Two coiled leads, one electric cable and one air hose, hang from the carriage down to a vacuum lifting frame that moves 470 mm up and down beneath it. Design the holder that grips their lower ends on the frame.

The frame offers the vertical side face of a 50 mm square steel arm, 3.2 mm wall. Measured square to that face, the leads come down 178 and 268 mm away, both in line with each other. Each is held by a standard M20 x 1.5 cable gland with a 24 mm hexagon, fitted from above. Allow 50 N of pull on each lead, up or down, at every stroke. We build 40 a year.

The leads come down up to 268 mm from the only thing to fix to, so this is a small cantilever. A flat strip of S235, 300 x 60 x 6 mm, is welded to the arm by its short end.

Both leads pulling together give 50 N x (178 + 268) mm = 22 N m at the weld. The strip alone has 360 mm³ there, so 62 MPa, about a quarter of S235's yield. But the pull turns round at every stroke, so the stress would swing through 124 MPa, and the toe of a fillet weld stands only about 80 MPa for two million strokes. The arm's 3.2 mm wall would bend with it. The strip alone would be strong enough for one pull but would crack at the weld after some half a million strokes.

So it has a rib underneath: a 30 x 6 mm flat on edge, 150 mm long, welded along the strip's middle and to the arm's face, which reaches 38 mm below the strip. The stress at the arm is then 11 MPa, a swing of 23 MPa, and the pull enters the arm's wall over 36 mm of its height instead of 6 mm, so that the wall bends far less. Where the rib ends, 50 N x (28 + 118) mm = 7.3 N m is left for the bare strip, so 20 MPa, a swing of 41 MPa; about 56 MPa is allowed there.

The glands screw directly into the plate: 6 mm gives four turns of M20 x 1.5, and no lock nuts are needed underneath. The 60 mm width leaves room around the 24 mm hexagons for a spanner, and 32 mm of plate remain beyond the outer gland's centre. It is laser cut and tapped, gets its rib, and is painted together with the frame.

The part in build123d (millimetres):

```python
"""Gland plate. Its origin is the middle of the strip's underside; strip and rib are welded to the arm's face at x = 150."""

from build123d import *

GLAND = 20
LIFT_GAP = 1880
FLOOR_OUTLETS = [(-440, -380), (-350, -380), (-340, 360), (-340, 460)]
CUP_ARM = (50, 50, 3.2)
CUP_XS = (-1235, -686, -147, 253, 735, 1222)
GLAND_PLATE = (300, 60, 6)
GLAND_RIB = (150, 6, 30)  # length, thickness, depth; it keeps the weld at the arm from cracking
GLAND_PLATE_AT = (CUP_XS[2] - (CUP_ARM[0] + GLAND_PLATE[0]) / 2, LIFT_GAP / 2 + FLOOR_OUTLETS[0][1])
WAY = {"X": (1, 0, 0), "Y": (0, 1, 0), "Z": (0, 0, 1)}


def across(axis, level=0):
    """The sketch plane square to an axis. Its coordinates are (y, z), (x, z) or (x, y)."""
    return {"X": Plane.YZ.offset(level), "Y": Plane.XZ.offset(-level), "Z": Plane.XY.offset(level)}[axis]


def plate(size, axis="Z", corner=0, at=(0, 0), start=0, mode=Mode.ADD):
    """A rectangle, extruded by its thickness along an axis."""
    with BuildSketch(across(axis, start)) as outline:
        with Locations(at):
            RectangleRounded(*size[:2], corner) if corner else Rectangle(*size[:2])
    extrude(outline.sketch, size[2], dir=WAY[axis], mode=mode)


def rounds(axis, spots, d, start, end, mode=Mode.ADD):
    """A pattern of cylinders along an axis."""
    with BuildSketch(across(axis, start)) as circles:
        with Locations(*spots):
            Circle(d / 2)
    extrude(circles.sketch, end - start, dir=WAY[axis], mode=mode)


def holes(axis, spots, d, start, end):
    rounds(axis, spots, d, start, end, Mode.SUBTRACT)


with BuildPart() as holder:
    plate(GLAND_PLATE)
    plate(GLAND_RIB, at=((GLAND_PLATE[0] - GLAND_RIB[0]) / 2, 0), start=-GLAND_RIB[2])
    holes("Z", [(x - GLAND_PLATE_AT[0], 0) for x, _ in FLOOR_OUTLETS[:2]], GLAND, 0, GLAND_PLATE[2])

result = holder.part
```
